Each coin tray needs two side members, left and right, by which it hangs in the cabinet. With 26 trays in each of 50 cabinets that makes 2,600 a year, and nobody has time to sort or fit them.

Measured from the tray's underside:
- The tray is 303 wide outside and 287 inside, and 384 long without its facing. Trays are stacked at a pitch of 16.4.
- A runner 4 high stands out 3.5 from the cabinet wall, its top at 11.5. The wall is 0.75 from the tray.
- The floor is 3 mm sheet, up to 3.29 thick. Its underside is at 3, and it reaches 2.3 beyond the inside width on each side. It slides in from the rear.
- Front and back are strips 12 thick and 292 long, set between the sides at their ends.

A 2 mm facing later covers the front. A full tray weighs 14 N, and three-quarters drawn it puts about 15 N on each side at the runner's front end.

The two sides can be one piece if it is the same from either end, so I make it symmetrical: turned half round, a left becomes a right. That leaves nothing to sort.

It is maple, 384 x 8 x 15.5, because the groove wears on the runner; the running faces are waxed. The height leaves 0.9 mm to the next tray.

The outer groove is 4.5 high and 3.5 deep, with its upper wall at 11.5, where the tray rests. The 0.5 mm of play limits how far a drawn tray tips. The inner groove, 3.4 high and 2.5 deep, takes the thickest floor sheet. Both run right through, which is quick to cut, and the facing hides their front ends.

Rebates 2.5 deep and 12 long at both ends hold front and back. There the web beside the runner groove is down to 2 mm, but the glued strip backs it.

CAD program (OpenSCAD, mm):

```openscad
// Tray side.

$fn = 96;

DEPTH = 430;
PLAY = 0.5;  // wood running on wood
BACK = 6;
BACK_INSET = 8;
BAY_FRONT = 30;
BAY_REAR = DEPTH - BACK_INSET - BACK;
TRAY_H = 15.5;
FACING = 2;  // the facing covers the corner joints and the ends of the grooves
RAIL = 12;
SIDE = 8;
SIDE_L = BAY_REAR - BAY_FRONT - FACING;
REBATE = 2.5;  // corner rebates and the groove for the bottom
FLOOR = 3;
FLOOR_Z = 3;
FLOOR_GROOVE = FLOOR + 0.4;  // takes the thickest 3 mm sheet of EN 315
RUNNER_H = 4;
RUNNER_OUT = 3.5;
GUIDE_TOP = TRAY_H - 4;  // the groove in a tray's side
GUIDE_W = RUNNER_H + PLAY;
eps = 0.01;

module side() {
    rotate([90, 0, 0])
        linear_extrude(SIDE_L, center = true)
            polygon([
                [0, 0],
                [SIDE, 0],
                [SIDE, FLOOR_Z],
                [SIDE - REBATE, FLOOR_Z],
                [SIDE - REBATE, FLOOR_Z + FLOOR_GROOVE],
                [SIDE, FLOOR_Z + FLOOR_GROOVE],
                [SIDE, TRAY_H],
                [0, TRAY_H],
                [0, GUIDE_TOP],
                [RUNNER_OUT, GUIDE_TOP],
                [RUNNER_OUT, GUIDE_TOP - GUIDE_W],
                [0, GUIDE_TOP - GUIDE_W],
            ]);
}

module rebates() {
    for (end = [0, 1])
        mirror([0, end, 0])
            translate([SIDE - REBATE, SIDE_L / 2 - RAIL, -eps])
                cube([REBATE + eps, RAIL + eps, TRAY_H + 2 * eps]);
}

difference() {
    side();
    rebates();
}
```
